In the valve between chamber and pump, an air piston lifts a poppet by 16 mm and a spring shuts it. This rod joins the two.

Measure upward from the top of the poppet's hub, valve shut. The hub is 18 mm across and must stay closed below. It is welded to a thin bellows that mustn't be twisted. A guide bush of 12 mm bore lies at 17 to 29 mm, and a 12 x 2 mm O-ring in a 15.3 mm groove at 43.5 to 46 mm. The piston starts at 51 mm with a 12 mm socket, which holds a second such O-ring at 54.5 to 57 mm. The socket's floor is at 61 mm, 6 mm thick with an 8.2 mm hole.

The piston goes on last, from above, and must come off for new seals. It pulls with at most 1.5 kN: 0.5 MPa on 3004 mm². The rod works in room air inside the bellows, never in vacuum. 60 a year.

Because the bellows keeps the rod out of the vacuum and nothing is welded to it, I can use 303, the austenitic stainless that cuts most easily. It is turned from bright bar.

The shank is 61 mm long, from hub to socket floor, and ground to 11.96 mm. Nearly the whole length needs that finish: a 16 mm lift brings new parts of it into bush and lower seal, and the piston's seal sits near the top. Its last 2 mm taper to 10.4 mm, so the O-rings slide on without being cut.

Both ends are threaded M8. The foot screws 11 mm into the hub. The upper thread is 19 mm long: 6 mm for the piston's floor, about 9 mm for a lock nut, and some to spare. The weakest place is the 6.2 mm relief beside each thread, where 1500 N / 30 mm² gives 50 MPa.

A 2 mm slot in the top end takes a screwdriver while the nut is tightened. Without it, the torque would pass through the poppet into the bellows.

CAD program (OpenSCAD, mm):

```openscad
// Valve stem.

$fn = 96;

PIN_THREAD = 8;
PIN_NECK_D = 6.2;
PIN_NECK_L = 2;
VALVE_SEAT = 40;
VALVE_TOP = 100;
SEAL_LEAD = 0.8;
SEAL_LEAD_L = 2;
POPPET_H = 36;
BONNET_H = 26;
STEM_D = 12;
STEM_PLAY = 0.04;
STEM_FOOT = 11;
STEM_TOP = 19;
STEM_SLOT = 2;
PISTON_GAP = 1;
PISTON_SOCKET = 10;
STEM_L = VALVE_TOP + BONNET_H + PISTON_GAP + PISTON_SOCKET - VALVE_SEAT - POPPET_H;
eps = 0.01;

// The profile of an M8 end with its relief, from the shoulder outward.
function threaded_end(long) =
    let (neck = PIN_NECK_D / 2, thread = PIN_THREAD / 2)
    [[neck, 0], [neck, PIN_NECK_L], [thread, PIN_NECK_L], [thread, long - 1], [thread - 1, long], [0, long]];

shank = (STEM_D - STEM_PLAY) / 2;
top = STEM_L + STEM_TOP;

module stem() {
    foot_end = threaded_end(STEM_FOOT);
    top_end = threaded_end(STEM_TOP);

    difference() {
        rotate_extrude()
            polygon(concat(
                [for (i = [len(foot_end) - 1 : -1 : 0]) [foot_end[i][0], -foot_end[i][1]]],
                [[shank, 0], [shank, STEM_L - SEAL_LEAD_L], [shank - SEAL_LEAD, STEM_L]],
                [for (p = top_end) [p[0], STEM_L + p[1]]]
            ));
        translate([-shank, -STEM_SLOT / 2, top - STEM_SLOT])
            cube([2 * shank, STEM_SLOT, STEM_SLOT + eps]);
    }
}

stem();
```
